- Drives a robot's wrist belt from a motor shaft: S4.5M belt, 7 mm wide, 30 teeth.
- Datum: the front bearing's inner ring, z = 0, z pointing out of the motor. The ring is 12.5 mm across; the motor's opening round the shaft is 13 mm, and fixed parts round it reach z = 4.1.
- Belt middle at z = 11.75; nothing may pass z = 19.
- Shaft: 7.99 mm, ending at z = 10.5, with an M4 thread in its end and a 2 x 2 x 8 key standing 0.8 mm out, from z = 1.5 to 9.5.
- An M4 screw with a 12 mm washer holds the pulley; washers and head together are 5.9 mm high.
- A dished guide ring of 1 mm steel, with a 34.2 mm hole, is to be fixed on each side of the teeth.
- Load: 0.955 Nm peak, 78 N across, 54 N along the shaft; 6,000 rpm.
- 4,000 a year.

Room in front is short, so the screw goes inside. A recess of 28 mm starts at z = 11 and hides head and washers, and the pulley ends at 17.3 mm. Its floor lies 0.5 mm beyond the shaft's end, so the washer clamps the pulley against the bearing and not the shaft.

C45 bar is turned, then the grooves are milled and the keyway broached. Thirty teeth give a pitch diameter of 43.0 mm and 42.2 mm over the tips. The toothed width of 7.5 mm leaves the belt 0.5 mm. Between groove and recess there is still about 5 mm of steel.

A nose of 12 mm reaches back through the 13 mm opening and bears on the inner ring alone.

The guide rings sit on 34 mm shoulders, 1.8 mm long, so 0.8 mm stands proud. That edge is punched over the ring, 0.3 mm all round and 1 mm at five places, and needs no screws.

CAD program (CadQuery, mm):

```python
"""Pulley."""

import math
import cadquery as cq

LEAD_IN = 0.3
BELT_PITCH = 4.5
PULLEY_TEETH = 30
PITCH_R = PULLEY_TEETH * BELT_PITCH / math.tau
PULLEY_OD = 42.2
BELT_TOOTH_W = 2.93  # S4.5M belt: each flank is an arc about the other's foot on the pitch line
GROOVE_FLANK_R = 3
GROOVE_ROOT_R = 1.1  # a round root, where a form hob leaves a flatter one
GROOVE_TIP_R = 0.4
TEETH_Z = (-15.5, -8)
RIM_SEAT_D = 34
RIM_SEAT_L = 1.8
RECESS_D = 28
RECESS_Z = -11
NOSE_D = 12
RIM_T = 1
STAKES = 5
STAKE_START = 6
STAKE_SPAN = 10
STAKE_REACH = 1
LIP_REACH = 0.3
SHAFT_D = 8
KEY = (2, 8)  # DIN 6885 A, 2 x 2 x 8
KEYWAY_DEPTH = 1


def profile(*points):
    """Half the section of a round piece, as (radius, z)."""
    return cq.Workplane("XZ").polyline(points).close()


def toothed_rim():
    """One groove lies on +x."""
    width = TEETH_Z[1] - TEETH_Z[0]
    base = cq.Workplane("XY", origin=(0, 0, TEETH_Z[0]))
    flanks = [
        base.pushPoints([(PITCH_R, y)]).circle(GROOVE_FLANK_R).extrude(width)
        for y in (BELT_TOOTH_W / 2, -BELT_TOOTH_W / 2)
    ]
    groove = flanks[0].intersect(flanks[1]).edges("|Z").edges("<X").fillet(GROOVE_ROOT_R).val()
    grooves = (
        cq.Workplane("XY")
        .polarArray(0, 0, 360, PULLEY_TEETH)
        .eachpoint(lambda loc: groove.moved(loc))
    )
    return (
        base.circle(PULLEY_OD / 2)
        .extrude(width)
        .cut(grooves)
        .edges("|Z")
        .filter(lambda e: math.hypot(e.Center().x, e.Center().y) > PULLEY_OD / 2 - 0.01)
        .fillet(GROOVE_TIP_R)
    )


PULLEY_Z = (TEETH_Z[0] - RIM_SEAT_L, TEETH_Z[1] + RIM_SEAT_L)


def pulley_blank():
    """The pulley before its flanges are staked on; z = 0 is the nose, which bears on the front bearing. Here z points into the motor, opposite to the brief's."""
    c, bore, nose, seat, recess = LEAD_IN, SHAFT_D / 2, NOSE_D / 2, RIM_SEAT_D / 2, RECESS_D / 2
    front, rear = PULLEY_Z
    body = profile(
        (0, 0), (nose - c, 0), (nose, -c), (nose, rear), (seat, rear), (seat, front), (0, front)
    ).revolve(360, (0, 0, 0), (0, 1, 0))
    hollow = profile(
        (0, 0), (bore + c, 0), (bore, -c), (bore, RECESS_Z), (recess, RECESS_Z),
        (recess, front + c), (recess + c, front), (0, front),
    ).revolve(360, (0, 0, 0), (0, 1, 0))
    keyway = cq.Workplane("XY", origin=(0, 0, RECESS_Z)).box(
        bore + KEYWAY_DEPTH, KEY[0], -RECESS_Z, centered=(False, True, False)
    )
    return toothed_rim().union(body).cut(hollow).cut(keyway)


seat, proud = RIM_SEAT_D / 2, RIM_SEAT_L - RIM_T
blows = [(0, 360, LIP_REACH), *[(STAKE_START - STAKE_SPAN / 2 + k * 360 / STAKES, STAKE_SPAN, STAKE_REACH) for k in range(STAKES)]]


def ring(inner, outer, z0, z1, start, span):
    """A square-edged ring, or the part of one that spans an angle from start."""
    return (
        profile((inner, z0), (outer, z0), (outer, z1), (inner, z1))
        .revolve(span, (0, 0, 0), (0, 1, 0))
        .rotate((0, 0, 0), (0, 0, 1), start)
    )


pulley = pulley_blank()
# the punch moves the seat's edge out over the flange: a little all round, and further at its five noses
for face, way in zip(PULLEY_Z, (1, -1)):
    flange, dent = face + way * proud, face + way * proud / 2
    for start, span, reach in blows:
        inner, outer = seat - reach, seat + reach
        pulley = pulley.union(ring(inner, outer, flange, dent, start, span))
        pulley = pulley.cut(ring(inner, outer, dent, face, start, span))

result = pulley
```
